- Encloses a servo motor's brake and carries resolver and connectors. Datum: front joint z = 0, shaft axis, connectors on +y.
- Rear shield: 80.96 spigot 6 long, 78 × 2 O-ring; four M4 × 50 screws on a 69 circle at 45° reach its face at z = 6. Corner pockets from |x| = 21.8, |y| = 36.8, 4.9 deep, clock the housing.
- Brake: to radius 38.4, z = 6 to 42.5; its 21 mm nut ends at z = 59.5.
- Resolver: 36.8 outside, seated z = 63.5 to 71.5, true to the spigot within 0.04; three M3 clamps at radius 21.8.
- Lead carrier: head on −y, 37.4 wide, radius 29 to 37.2, reaches z = 48.5; its ears, 42.6 wide, end at z = 43.3.
- Connectors: 25.7 square, at x = ±15, z = 56.5, faces at y = 48.5; M3 on a 19.8 square. A lead bush sits in the pad under each: flange 18 × 0.9, barrel 11 long, tapering from 16.5 to 16 across.
- Cover: z = 78, M3 at (±39.4, ±24.2), sponge gasket 1.5 thick; a lip 79.4 across and 2.5 long centres it in the housing's mouth.
- Earth screw M4. IP65, 110 °C; 10,000 yearly.

The resolver needs a wall across the middle, between brake and cover. That decides the die for this A380 casting: the halves open along y for the connector pads, and a slide draws from each end. The slides meet at the wall's front, z = 43.5.

The wall is 4 mm thick and carries a short tube with the resolver's seat. Seat and spigot bore are cut from opposite ends, so a 33 mm datum bore in the wall is cut along with the spigot bore, and the seat is centred on it. A window in the wall passes the carrier's head.

The front bore has a 20° lead-in, so the O-ring is not shaved. Four lugs 4.5 mm long enter the shield's pockets.

At the rear, a rebate 1 mm deep squeezes the gasket by a third. The four lobes stay standing, so the cover seats on metal. Eight fingers of the rear slide core out the thick corners. The earth boss is faced to bare metal.

The model, in build123d:

```python
"""Rear housing. z = 0 is its front joint; names that end in _AT count from the motor's mounting face, 129.5 mm ahead of it."""

from functools import cache
from math import cos, radians, sin, sqrt, tan
from build123d import *

FLANGE = 89
FRONT_L, MIDDLE_L, REAR_L, HOUSING_L = 49.5, 60, 20, 78
REBATE_DEPTH = 1
REAR_AT = FRONT_L + MIDDLE_L
HOUSING_AT = REAR_AT + REAR_L
REAR_CROSS = (44.5, 29.5, 6.5, 29.2, 29.7, 1, 46.2)
RECESS_R = 1.2
GROOVES, GROOVE_W = (19.2, 22.2), 2.3
LUG_X = 22
LUG_Y = 37
LUG_L = 4.5
LUG_R = 3.5
DRAFT, CORE_DRAFT, STOCK, WALL, FILLET = 0.6, 1.2, 0.5, 4, 1.5
BREAK = 0.3
HOUSING_R = 40
PILOT_D = 81
PILOT_L = 6
PILOT_LEAD_L, PILOT_LEAD_ANGLE = 1.8, 20  # lead-in for its O-ring, ISO 3601-2
COVER_X, COVER_Y = 39.4, 24.2  # M3 cover screws at 0.6 Nm
M4_CLEAR = 4.5
INNER_PCD = 69
BRAKE_ANGLES, HOUSING_ANGLES = (90, 210, 330), (45, 135, 225, 315)
PILOT_BORE_L = PILOT_L + 1
SLIP = 0.02
RESOLVER_D = 36.8
RESOLVER_SEAT = 8
RESOLVER_AT, CLAMP_R = 193, 21.8
CLAMP_HEEL = 0.3
BULKHEAD_AT, EARTH_R, EARTH_H, SCREW_BOSS_H = 173, 31, 5, 2.5
CLAMP_AT = RESOLVER_AT + RESOLVER_SEAT
EARTH_AT = BULKHEAD_AT + WALL + EARTH_H
HOUSING_SCREW_AT = BULKHEAD_AT + WALL + SCREW_BOSS_H
PLUG_X = 15
PLUG_AT = 186
PAD_Y, PAD_W, PAD_HOLE, PAD_TAPER = 48.5, 26.5, 17, 1.4
BUSH_SEAT_D = 18.5
BUSH_SEAT_L = 1.2
BASE_HOLES = 19.8
CARRIER_TURN = 180
UP = (Align.CENTER, Align.CENTER, Align.MIN)


def slope(degrees):
    return tan(radians(degrees))


def polar(r, degrees):
    return r * cos(radians(degrees)), r * sin(radians(degrees))


def four(x, y):
    return [(x, y), (-x, y), (-x, -y), (x, -y)]


def outline(corners):
    """A flat shape through corners (x, y) or (x, y, radius)."""
    with BuildSketch() as shape:
        with BuildLine():
            Polyline([c[:2] for c in corners], close=True)
        make_face()
        for radius in sorted({c[2] for c in corners if len(c) > 2 and c[2]}):
            spots = [Vector(c[:2]) for c in corners if c[2:] == (radius,)]
            fillet([v for v in shape.vertices() if any((v.center() - s).length < 1e-4 for s in spots)], radius)
    return shape.sketch


def section(corners):
    """Half of a round piece through corners (r, z) or (r, z, radius), ready to revolve."""
    return Plane.XZ * outline(corners)


def cross_corners(sizes, grooved=False, crown=0):
    """The body's section. crown: draft of the lobed sides from a parting at y = 0."""
    half, lobe_w, lobe_r, tip, root, band_r, recess = sizes
    reach = recess * sqrt(2)
    quarter = [(half - lobe_w * slope(crown), lobe_w, lobe_r), (reach - lobe_w, lobe_w, RECESS_R),
               (root, reach - root, RECESS_R), (tip, half, band_r)]
    for x in GROOVES[::-1] if grooved else ():
        quarter += [(x + GROOVE_W / 2, half, 0.3), (x, half - GROOVE_W / 2, 0.9), (x - GROOVE_W / 2, half, 0.3)]
    upper = [(half, 0, 0)] * bool(crown) + quarter + [(-x, y, r) for x, y, r in quarter[::-1]]
    return upper + [(-x, -y, r) for x, y, r in upper]


def cross(sizes, z=0, **style):
    return Pos(Z=z) * outline(cross_corners(sizes, **style))


def shrunk(sizes, by):
    """The sizes of a cross that lies inside another."""
    return [size - by * (k != 5) for k, size in enumerate(sizes)]


def window(inner, outer, half_width):
    """The opening through which the lead carrier passes."""
    with BuildSketch() as shape:
        Circle(outer)
        Circle(inner, mode=Mode.SUBTRACT)
        Rectangle(2 * half_width, 2 * outer, CARRIER_TURN, align=(Align.CENTER, Align.MIN), mode=Mode.INTERSECT)
        fillet(shape.vertices(), FILLET)
    return shape.sketch


def tapped(size, depth):
    """The room of a blind tapped hole from z = 0 toward +z, with its core hole and drill point."""
    core, drilled = CORE_DRILL[size] / 2, depth + 2 * THREAD_PITCH[size]
    with BuildPart() as hole:
        revolve(section([(0, 0), (size / 2, 0), (size / 2, depth), (core, depth), (core, drilled),
                         (0, drilled + core * slope(20))]), Axis.Z)
    return hole.part


def core_pins(spots, d, start, end, draft=CORE_DRAFT):
    """Tapered pins of a die, d across at the height start."""
    with BuildPart() as pins:
        with BuildSketch(Plane.XY.offset(start)):
            with Locations(spots):
                Circle(d / 2)
        extrude(amount=end - start, taper=draft)
    return pins.part


CORE_DRILL, THREAD_PITCH = {3: 2.5, 4: 3.3, 5: 4.2}, {3: 0.5, 4: 0.7, 5: 0.8}
COVER_SPOTS = four(COVER_X, COVER_Y)
HOUSING_SPOTS = [polar(INNER_PCD / 2, a) for a in HOUSING_ANGLES]
CLAMP_SPOTS = [polar(CLAMP_R, a) for a in BRAKE_ANGLES]
EARTH_SPOT = (-EARTH_R, 0)
PLUG_SPOTS = [(-PLUG_X, PLUG_AT), (PLUG_X, PLUG_AT)]  # x of the power and the signal connector, and their distance from the motor's mounting face
PLUG_SCREW_SPOTS = [(x + dx, z + dz) for x, z in PLUG_SPOTS for dx, dz in four(BASE_HOLES / 2, BASE_HOLES / 2)]
COVER_TAP = 10
CLAMP_TAP = 8.5
PLUG_TAP = 6.5


def lug_corners(play):
    """A finished lug, or with play the cast lug with its machining stock."""
    return [(LUG_X - play, LUG_Y - play, LUG_R + play), (LUG_X + 9, LUG_Y - play), (LUG_X + 9, LUG_Y + 9), (LUG_X - play, LUG_Y + 9)]


def lugs(play, z):
    return [Pos(Z=z) * outline([(sx * c[0], sy * c[1], *c[2:]) for c in lug_corners(play)]) for sx, sy in four(1, 1)]


BULKHEAD = BULKHEAD_AT - HOUSING_AT
HOUSING_WINDOW = (27.5, 37.8, 19.3)  # radii and half width
TUBE_R = (16, 22)  # the resolver's tube
DATUM_D = 33  # bore in the inner wall, cut with the spigot's bore; the resolver's seat is centred on it
FLUTE_SPOTS, FLUTE_D = four(20.2, 34.6) + four(33, 18.3), 10  # core out the corners
REBATE_RIM, REBATE_R, REBATE_SPOT_D = 1.2, 5, 5  # rim and corners of the gasket's rebate, and the spot faces at the cover screws
SEAT_FLOOR, TUBE_END = RESOLVER_AT - HOUSING_AT, CLAMP_AT - CLAMP_HEEL - HOUSING_AT


def rebate_corners(inset=0, notch=()):
    """The gasket's rebate, or an outline inside it. It leaves the lobes standing, and the cover is screwed down on these."""
    half, _, _, side, _, _, corner = shrunk(REAR_CROSS, REBATE_RIM + inset)
    reach, r = corner * sqrt(2), REBATE_R - inset
    quarter = [(half, reach - half, r), *notch, (side, reach - side, RECESS_R + inset), (side, half, r)]
    upper = quarter + [(-x, y, r) for x, y, r in quarter[::-1]]
    return upper + [(-x, -y, r) for x, y, r in upper]


def on_pad(x, at):
    """A place on a connector's pad, with z pointing out of it."""
    return Plane(origin=(x, PAD_Y, at - HOUSING_AT), x_dir=(0, 0, 1), z_dir=(0, 1, 0)).location


def housing_skin(start, end):
    """The housing's outside between two heights."""
    with BuildPart() as skin:
        extrude(cross(REAR_CROSS, start, crown=DRAFT), end - start, dir=(0, 0, 1))
    return skin.part


def housing_flutes():
    """Fingers of the rear slide, which reach through the inner wall."""
    return core_pins(FLUTE_SPOTS, FLUTE_D, HOUSING_L + STOCK, PILOT_L - STOCK, 1)


@cache
def housing_room():
    """The rooms that the two slides form: they meet at the front of the inner wall."""
    back, top, seat, core = BULKHEAD + WALL, HOUSING_L + STOCK, RESOLVER_D / 2 - STOCK, slope(CORE_DRAFT)
    with BuildPart() as room:
        revolve(section([(0, -STOCK), (HOUSING_R, -STOCK), (HOUSING_R - BULKHEAD * core, BULKHEAD, 1), (0, BULKHEAD)]), Axis.Z)
        revolve(section([(0, BULKHEAD), (TUBE_R[0], BULKHEAD), (TUBE_R[0] + 0.6, SEAT_FLOOR + STOCK),
                         (seat - 0.2, SEAT_FLOOR + STOCK), (seat + 0.1, TUBE_END + STOCK), (TUBE_R[1] - 0.8, TUBE_END + STOCK),
                         (TUBE_R[1], back, FILLET), (HOUSING_R - (top - back) * core, back, FILLET), (HOUSING_R, top), (0, top)]), Axis.Z)
        # bosses for the resolver's clamps, the housing screws and the earth screw
        with BuildSketch(Plane.XY.offset(back)):
            for angle in BRAKE_ANGLES:
                with Locations(Rot(Z=angle)):
                    with Locations((CLAMP_R, 0)):
                        Circle(4)
        bosses = extrude(amount=TUBE_END + STOCK - back, taper=CORE_DRAFT, mode=Mode.PRIVATE)
        with BuildPart(mode=Mode.SUBTRACT):
            add(bosses)
            Cylinder(seat + 1.2, top, align=UP, mode=Mode.SUBTRACT)
        with Locations([(x, y, back) for x, y in HOUSING_SPOTS]):
            Cone(4.7, 4.5, SCREW_BOSS_H, align=UP, mode=Mode.SUBTRACT)
        with Locations((*EARTH_SPOT, back)):
            Cone(4.6, 4.2, EARTH_H + STOCK, align=UP, mode=Mode.SUBTRACT)
        extrude(Pos(Z=back + FILLET) * window(*HOUSING_WINDOW), -WALL - FILLET, taper=2)
    return room.part


@cache
def housing_casting():
    """As it leaves the die: the halves open along y, a slide draws out of each end."""
    with BuildPart() as casting:
        add(housing_skin(-STOCK, HOUSING_L + STOCK))
        with BuildPart():
            for lug in lugs(STOCK, -STOCK):
                extrude(lug, LUG_L - STOCK, dir=(0, 0, -1), taper=2)
            add(housing_skin(-LUG_L, 0), mode=Mode.INTERSECT)
        with BuildSketch(*[Plane(on_pad(*spot)).offset(REAR_CROSS[0] - PAD_Y) for spot in PLUG_SPOTS]):
            RectangleRounded(PAD_W, PAD_W, 2.5)
        extrude(amount=PAD_Y + STOCK - REAR_CROSS[0], taper=2)
        with Locations([on_pad(*spot) for spot in PLUG_SPOTS]):
            add(core_pins([(0, 0)], BUSH_SEAT_D, STOCK, -BUSH_SEAT_L, PAD_TAPER), mode=Mode.SUBTRACT)
            add(core_pins([(0, 0)], PAD_HOLE, -BUSH_SEAT_L, -20, PAD_TAPER), mode=Mode.SUBTRACT)
        add(housing_room(), mode=Mode.SUBTRACT)
        add(housing_flutes(), mode=Mode.SUBTRACT)
    return casting.part


pilot, seat = PILOT_D / 2, (RESOLVER_D + SLIP) / 2
with BuildPart() as housing:
    add(housing_casting())
    # front joint face between the lugs, the bore for the rear shield's spigot, and the datum bore
    with BuildSketch():
        Rectangle(FLANGE + 2, FLANGE + 2)
        add(lugs(0, 0), mode=Mode.SUBTRACT)
    extrude(amount=-LUG_L, mode=Mode.SUBTRACT)
    revolve(section([(0, 0), (pilot + PILOT_LEAD_L * slope(PILOT_LEAD_ANGLE), 0), (pilot, PILOT_LEAD_L), (pilot, PILOT_BORE_L),
                     (0, PILOT_BORE_L)]), Axis.Z, mode=Mode.SUBTRACT)
    with Locations((0, 0, BULKHEAD)):
        Cylinder(DATUM_D / 2, WALL, align=UP, mode=Mode.SUBTRACT)
    # rear joint face, with the gasket's rebate
    split(bisect_by=Plane.XY.offset(HOUSING_L), keep=Keep.BOTTOM)
    with BuildSketch(Plane.XY.offset(HOUSING_L)):
        add(outline(rebate_corners()))
        with Locations(COVER_SPOTS):
            Circle(REBATE_SPOT_D / 2)
    extrude(amount=-REBATE_DEPTH, mode=Mode.SUBTRACT)
    with Locations([Location((x, y, HOUSING_L), (180, 0, 0)) for x, y in COVER_SPOTS]):
        add(tapped(3, COVER_TAP), mode=Mode.SUBTRACT)
    # the resolver's seat, and its clamps
    revolve(section([(0, SEAT_FLOOR), (seat, SEAT_FLOOR), (seat, TUBE_END - BREAK), (seat + BREAK, TUBE_END),
                     (CLAMP_R + 5, TUBE_END), (CLAMP_R + 5, TUBE_END + 1), (0, TUBE_END + 1)]), Axis.Z, mode=Mode.SUBTRACT)
    with Locations([Location((x, y, TUBE_END), (180, 0, 0)) for x, y in CLAMP_SPOTS]):
        add(tapped(3, CLAMP_TAP), mode=Mode.SUBTRACT)
    # holes for the housing screws; the earth screw's boss is faced to bare metal
    with Locations([(x, y, HOUSING_SCREW_AT - HOUSING_AT) for x, y in HOUSING_SPOTS]):
        Hole(M4_CLEAR / 2, WALL + SCREW_BOSS_H)
    with Locations((*EARTH_SPOT, EARTH_AT - HOUSING_AT + 1)):
        CounterBoreHole(2, 4.75, 1, WALL + EARTH_H + 1)  # M4, tapped through
    # the connectors' pads
    split(bisect_by=Plane(on_pad(0, PLUG_AT)), keep=Keep.BOTTOM)
    with Locations([on_pad(*spot) * Rot(X=180) for spot in PLUG_SCREW_SPOTS]):
        add(tapped(3, PLUG_TAP), mode=Mode.SUBTRACT)

result = housing.part
```
